- Takes the belt drive of a small water pump and limits the shaft's end float with its inner hub face. That face is the datum, distance 0.
- Shaft: 9.99 mm diameter, ending at 24.9. It has a flat centred at 9.4, 8 mm long and 4.4 mm from the axis.
- Bearing: iron face at -0.1, 10 mm bore, about 19 mm outside. The pulley rubs on it when the shaft floats.
- Belt: 5 mm round, centreline at 19.4, total pull 40 N.
- Torque 0.48 N m, 300 rpm.
- Room: radius 50 mm round the shaft.
- The owner removes it with a screwdriver.
- 300 a year, indoors, with no budget for special tooling.

A 73 mm wheel puts the belt's centre at 33.6 mm radius. The torque then needs 0.48/0.0336 = 14 N of tension difference, comfortable within a 40 N pull. Grey iron, sand cast and turned, needs only a simple pattern and wears well against the bearing. The finish is black.

The groove has a 56 degree V and a 2 mm root radius. The belt wedges on the flanks and stays about 0.6 mm clear of the bottom. The rim is 11 mm wide, with recesses on both sides leaving a 4.3 mm web.

An 18 mm boss forms the thrust face. Beyond it the hub grows to 27 mm, giving the M4 screw 8.5 mm of thread outside the bore. The screw hole lies 9.4 mm from the thrust face, over the shaft's flat. Bore and thrust face are cut in one chucking to keep them square.

The model, in CadQuery:

```python
"""Pulley."""

from math import radians, sin, tan
import cadquery as cq

M4 = 4
EDGE = 0.3
SHAFT_D = 10
HEAD_X = 25
HEAD_L = 15
FLOAT = 0.2
HUB_X = HEAD_X + HEAD_L / 2 + FLOAT / 2
PULLEY_X, PULLEY_D, PULLEY_W = 46.5, 73, 11
GROOVE_R, GROOVE_ANGLE, GROOVE_DEPTH = 2, 28, 6  # for a 5 mm round belt
PULLEY_HUB_D, PULLEY_HUB_X, PULLEY_BOSS_D = 27, 37.5, 18
WEB_R0, WEB_R1, WEB_FRONT = 25.5, 28, 1.2
WEB_BACK, WEB_DRAFT = 5.5, 2.5
PULLEY_SCREW_X = 42


def half_section(*points, chamfers=(), fillets=()):
    """Half a turned piece from (radius, z) points; chamfers and fillets are (number of a point, size)."""
    half = cq.Sketch().polygon([*points, points[0]])
    for i, size in chamfers:
        half.vertices(cq.selectors.NearestToPointSelector((*points[i], 0))).chamfer(size).reset()
    for i, size in fillets:
        half.vertices(cq.selectors.NearestToPointSelector((*points[i], 0))).fillet(size).reset()
    return half


def pulley_section():
    """From the thrust face at z = 0."""
    r, hub, front = PULLEY_D / 2, PULLEY_HUB_X - HUB_X, PULLEY_X - HUB_X
    back, middle, lean = front + PULLEY_W, front + PULLEY_W / 2, radians(GROOVE_ANGLE)
    apex = r - GROOVE_DEPTH + GROOVE_R - GROOVE_R / sin(lean)
    mouth = (r - apex) * tan(lean)
    return half_section((SHAFT_D / 2, 0), (PULLEY_BOSS_D / 2, 0), (PULLEY_BOSS_D / 2, hub), (PULLEY_HUB_D / 2, hub), (PULLEY_HUB_D / 2, front + WEB_FRONT),
                        (WEB_R0, front + WEB_FRONT), (WEB_R1, front), (r, front), (r, middle - mouth), (apex, middle), (r, middle + mouth), (r, back),
                        (WEB_R1, back), (WEB_R0, back - WEB_BACK), (PULLEY_BOSS_D / 2 + WEB_DRAFT, back - WEB_BACK), (PULLEY_BOSS_D / 2, back), (SHAFT_D / 2, back),
                        chamfers=[(1, EDGE), (7, EDGE), (11, EDGE)], fillets=[(3, 1), (4, 1), (9, GROOVE_R), (13, 2), (14, 2)])


pulley = cq.Workplane("XZ").placeSketch(pulley_section()).revolve(360, (0, 0, 0), (0, 1, 0))
screw_hole = (
    cq.Workplane("YZ", origin=(0, 0, PULLEY_SCREW_X - HUB_X))
    .circle(M4 / 2)
    .extrude(PULLEY_HUB_D / 2)
)

result = pulley.cut(screw_hole)
```
